An oil gauge stands on a transformer's 8 mm mild steel cover, over a 30 mm hole. Its window has to be aimed on site at any bearing and then locked. Design the socket that joins the gauge's tube to the cover, oil-tight.

Heights count from the cover's top. The tube's foot is 47.9 mm across from 5 to 31 mm up, with two 44 x 2.5 mm O-rings at 13 and 20. Above that it is 51.9 mm across, with a groove 8.2 mm wide and 48 mm across its floor at 40. A 57 mm shoulder at 54 carries the tube's weight. Two M8 x 12 set screws are to bear in the groove.

Oil at up to 32 kPa lifts the tube with 58 N. Stay within 50 mm of the axis, because cover bolts and a lifting lug stand close by. It lives outdoors; we make 300 a year.

The tube must turn freely on its seals and then be held, so sealing and locking get separate bores. Low down, a 48 mm bore leaves each 2.5 mm O-ring 2 mm, a squeeze of 20%. From 30 mm up the bore is 52 mm, and the lock screws enter there. The rings stand 49 mm across, so they pass the screw holes without touching their edges. A cone between 30 and 25 mm then leads them into the narrow bore.

The socket is 54 mm high, so the tube's shoulder rests on its top while the foot stays 1 mm off the 4 mm floor. A 30 mm hole in that floor continues the cover's.

An outside diameter of 76 mm leaves a 12 mm wall round the wide bore. The M8 screws get a long thread there, and end 2 mm below the surface. They sit 40° apart.

It is turned from S235, which welds readily to the cover. Seat and both bores are cut in one chucking, so they run true to each other.

CAD program (build123d, mm):

```python
"""Gauge socket. The tube's O-rings pass the lock screws' holes in the wide bore, and are led into the narrow one."""

from build123d import *

GAUGE_HOLE = 30
SWIVEL_D = 48
LEAD_IN_ZS = (25, 30)
FOOT_COLLAR_D = 52
LOCK_SCREW = (8, 12)
SOCKET_R, SOCKET_H, SOCKET_FLOOR, SOCKET_GROOVE_Z, LOCK_Z, LOCK_ANGLES = 38, 54, 4, 22, 40, (-20, 20)
UP = (Align.CENTER, Align.CENTER, Align.MIN)
CUT = Mode.SUBTRACT


class Bevel(float):
    """The size of a chamfer, in the place of a corner's radius."""


def outline(points, plane=Plane.XY):
    """A closed outline through (u, v), or (u, v, size) where the corner is rounded or chamfered."""
    with BuildSketch(plane) as s:
        Polygon(*[p[:2] for p in points], align=None)
        for u, v, size in (p for p in points if len(p) == 3):
            (chamfer if isinstance(size, Bevel) else fillet)(s.vertices().sort_by_distance((u, v, 0))[0], float(size))
    return s.sketch


def half_section(points):
    """The (r, z) outline of a round piece."""
    return outline(points, Plane.XZ)


hole, bore, collar, z, (low, high) = GAUGE_HOLE / 2, SWIVEL_D / 2, FOOT_COLLAR_D / 2, SOCKET_GROOVE_Z, LEAD_IN_ZS
outside = [(SOCKET_R, 0), (SOCKET_R, z - 2), (SOCKET_R - 1.5, z, 0.5), (SOCKET_R, z + 2), (SOCKET_R, SOCKET_H, 3)]
inside = [(collar, SOCKET_H, Bevel(1)), (collar, high), (bore, low), (bore, SOCKET_FLOOR), (hole, SOCKET_FLOOR), (hole, 0)]
with BuildPart() as p:
    revolve(half_section(outside + inside), Axis.Z)
    with Locations(*[Rot(0, 0, a) * Pos(0, 0, LOCK_Z) * Rot(0, 90, 0) for a in LOCK_ANGLES]):
        Cylinder(LOCK_SCREW[0] / 2, SOCKET_R + 1, align=UP, mode=CUT)  # M8

result = p.part
```
